On the outside of a prosthetic finger's knuckle, this link holds the far ends of two M3 cap screws 11 mm apart, which run into lock nuts on the finger's other side. The screws, with heads 5.5 mm across and 3 mm high, pass through brass sleeves, 4.9 mm outside and 3.1 mm inside, whose ends, chamfered 0.3 mm on the outside, press on the link's inner face; the finger's moving pieces turn on those sleeves and end 0.2 mm short of that face. Grip forces run through a steel plate at mid-width, so the link sees the screws' clamping and knocks from outside. Nothing may catch on sleeves or bags. The hand is made 20 times a year.

With only clamping and knocks to carry, the link can be printed solid in PETG. It is a figure of eight: two 5 mm radii round the screws, joined by a waist with 8 mm hollows. A short toe stands out of one side.

The thickness is 7 mm. Counterbores 6.2 mm wide and 4 mm deep hide the heads 1 mm below the surface, so that they don't catch on cloth, and leave 3 mm of plastic between head and sleeve. Round each head the wall is 1.9 mm. The outer rim has a 0.4 mm chamfer.

The 3.2 mm holes are smaller than the sleeves' outside, so the sleeves stop against the inner face and the knuckle stays free, but only if the screws are no more than snug. Inside its chamfer a sleeve's end bears on a ring from 3.2 to 4.3 mm across, or 6.5 mm². At the usual 1.2 N m an M3 screw pulls with about 2000 N, which is 310 MPa there; PETG yields near 50 MPa, so the sleeve would sink in and the 0.2 mm gap could close. Tighten to no more than 0.1 N m above the lock nuts' running torque, which gives about 170 N, or 26 MPa; the nuts hold without more. The link is printed on that flat inner face with the counterbores upward, which needs no supports.

The part in CadQuery (millimetres):

```python
"""Head link."""

from math import acos, cos, degrees, dist, radians, sin
import cadquery as cq


def polar(r, angle, at=(0, 0)):
    return at[0] + r * cos(radians(angle)), at[1] + r * sin(radians(angle))


GAP = 0.2  # between printed faces that slide
PIVOT_HOLE = 3.2
HEAD_BORE = 6.2
LEAD = 0.4  # lead-in and edge chamfers
PIVOT_B = (44, 16.5)
PIVOT_C = (44, 27.5)
KNUCKLE_L = dist(PIVOT_B, PIVOT_C)
KNUCKLE_R = 5
KNUCKLE_T = 7
KNUCKLE_WAIST_R = 8
KNUCKLE_EYES = [(0, 0), (0, KNUCKLE_L)]
KNUCKLE_HEAD_DEPTH = 4
TIP_DROOP = 36
WEB_EDGE = 2.6
TOE = [(-3, 4), (WEB_EDGE - GAP, 4), (WEB_EDGE - GAP, 6.2), (1.6, 6.7), (-1, 6.5), (-3, 7.6)]  # the toe's corners, before it is turned by TIP_DROOP


def turned_by(point, angle, at=(0, 0)):
    return polar(point[1], angle + 90, polar(point[0], angle, at))


def figure_of_eight():
    """The knuckle links' outline."""
    lean = degrees(acos(KNUCKLE_L / 2 / (KNUCKLE_R + KNUCKLE_WAIST_R)))
    waist = polar(KNUCKLE_R + KNUCKLE_WAIST_R, 90 - lean)[0] - KNUCKLE_WAIST_R
    low, high = KNUCKLE_EYES
    return (
        cq.Workplane("XZ")
        .moveTo(*polar(KNUCKLE_R, 90 - lean, low))
        .threePointArc((waist, KNUCKLE_L / 2), polar(KNUCKLE_R, 270 + lean, high))
        .threePointArc((0, KNUCKLE_L + KNUCKLE_R), polar(KNUCKLE_R, 270 - lean, high))
        .threePointArc((-waist, KNUCKLE_L / 2), polar(KNUCKLE_R, 90 + lean, low))
        .threePointArc((0, -KNUCKLE_R), polar(KNUCKLE_R, 90 - lean, low))
        .close()
    )


toe = (
    cq.Workplane("XZ")
    .polyline([turned_by(p, -TIP_DROOP) for p in TOE])
    .close()
    .extrude(-KNUCKLE_T)
)

head_side = cq.Workplane(cq.Plane(origin=(0, KNUCKLE_T, 0), xDir=(-1, 0, 0), normal=(0, 1, 0)))

link = (
    figure_of_eight()
    .extrude(-KNUCKLE_T)
    .union(toe)
    .faces(">Y")
    .edges()
    .chamfer(LEAD)
    .copyWorkplane(head_side)
    .pushPoints(KNUCKLE_EYES)
    .cboreHole(PIVOT_HOLE, HEAD_BORE, KNUCKLE_HEAD_DEPTH)
)

result = link
```
